One plate carries a cart's 48 V power gear inside a steel box, 908 x 246 mm inside, and takes heat from two motor controllers. Positions are from its middle, right and up, in mm. Controllers: at ±340, 0, with M6 screws at ±52, ±105 from there. Contactor: M5 at 0, 7 and 0, -113. Resistor: M5 at -217, -56 and -123, -56. Terminal posts with M8 studs 9.5 long: at -180, -112, -50 and 112 on height 92, and at 112, -14. Four lid pillars, held by M6 screws from behind: ±255, ±60. Four M8 bolts go through to the frame at ±428, on heights 66 and 104. The back must lie flat on the box. 60 a year.

Heat and threads decide the material. Aluminium 5052 conducts nearly three times as well as mild steel and spreads the controllers' heat over the box's back. At 10 mm thick it holds the posts' 9.5 mm studs in full and gives the M6 screws 1.7 diameters of thread, so no nuts are needed behind. The plate weighs under 6 kg, where steel would weigh 17.

At 900 x 238 mm, with 6 mm corners, it drops into the box with 4 mm to spare all round. In one setting the laser cuts the outline and the plain holes, 9 mm for the frame bolts and 6.6 mm for the pillars' screws, and marks the 17 component holes. Those need 4.2 mm for M5, 5 mm for M6 and 6.8 mm for M8, too narrow for the laser to cut through 10 mm straight and clean enough for threads, so they are drilled and then tapped.

The pillars' screws come from behind, where nothing may stand proud, so their holes are countersunk on that face. The plate is left bare.

The part in CadQuery (millimetres):

```python
"""Power panel. The plate's middle lies at x = 0, y = 234, and its back on z = 0."""

import math
import cadquery as cq

SIDES = (1, -1)  # right, left
CLEAR = {3: 3.2, 4: 4.5, 5: 5.5, 6: 6.6, 8: 9, 10: 11, 12: 13.5, 16: 17.5}
SUNK_HEAD = 13.4
POWER_Z = 234
PANEL_W, PANEL_H, PANEL_T = 900, 238, 10
PANEL_BOLTS = [(s * 428, z) for s in SIDES for z in (300, 338)]
PILLARS = [(s * 255, POWER_Z + e * 60) for s in SIDES for e in SIDES]
PLUS_Z, FEED_Z, MINUS_Z = 142, 220, 326
CONTROLLER_X, CONTROLLER_Z = 340, (PLUS_Z + MINUS_Z) / 2
CONTROLLER_SCREWS = [(a * 52, b * 105) for a in SIDES for b in SIDES]
FUSE_SCREW = 47
CONTACTOR_SCREW = 60
CONTACTOR_Z = (PLUS_Z + FEED_Z) / 2
RESISTOR_AT = (-170, 178)
POSTS = {"battery": (-180, MINUS_Z), "pump": (-112, MINUS_Z), "charge": (-50, MINUS_Z), "control": (112, MINUS_Z), "supply": (112, FEED_Z)}


def ring(diameter, count, start=0):
    """Points on a pitch circle."""
    turns = [math.radians(start + 360 * k / count) for k in range(count)]
    return [(diameter / 2 * math.cos(a), diameter / 2 * math.sin(a)) for a in turns]


def shifted(points, by):
    return [(x + by[0], y + by[1]) for x, y in points]


PANEL_TAPS = {5: shifted(ring(2 * FUSE_SCREW, 2), RESISTOR_AT) + [(0, CONTACTOR_Z + s * CONTACTOR_SCREW) for s in SIDES],
              6: [spot for s in SIDES for spot in shifted(CONTROLLER_SCREWS, (s * CONTROLLER_X, CONTROLLER_Z))],
              8: list(POSTS.values())}

panel = (
    cq.Workplane("XY")
    .box(PANEL_W, PANEL_H, PANEL_T, centered=(True, True, False))
    .edges("|Z").fillet(6)
    .translate((0, POWER_Z, 0))
    .faces(">Z").workplane(origin=(0, 0, 0))
    .pushPoints(PANEL_BOLTS).hole(CLEAR[8])
)
for size, spots in PANEL_TAPS.items():
    panel = panel.faces(">Z").workplane(origin=(0, 0, 0)).pushPoints(spots).hole(size)

# sunk from the back, where the workplane's y axis points down
result = (
    panel.faces("<Z").workplane(origin=(0, 0, 0))
    .pushPoints([(x, -z) for x, z in PILLARS])
    .cskHole(CLEAR[6], SUNK_HEAD, 90)
)
```
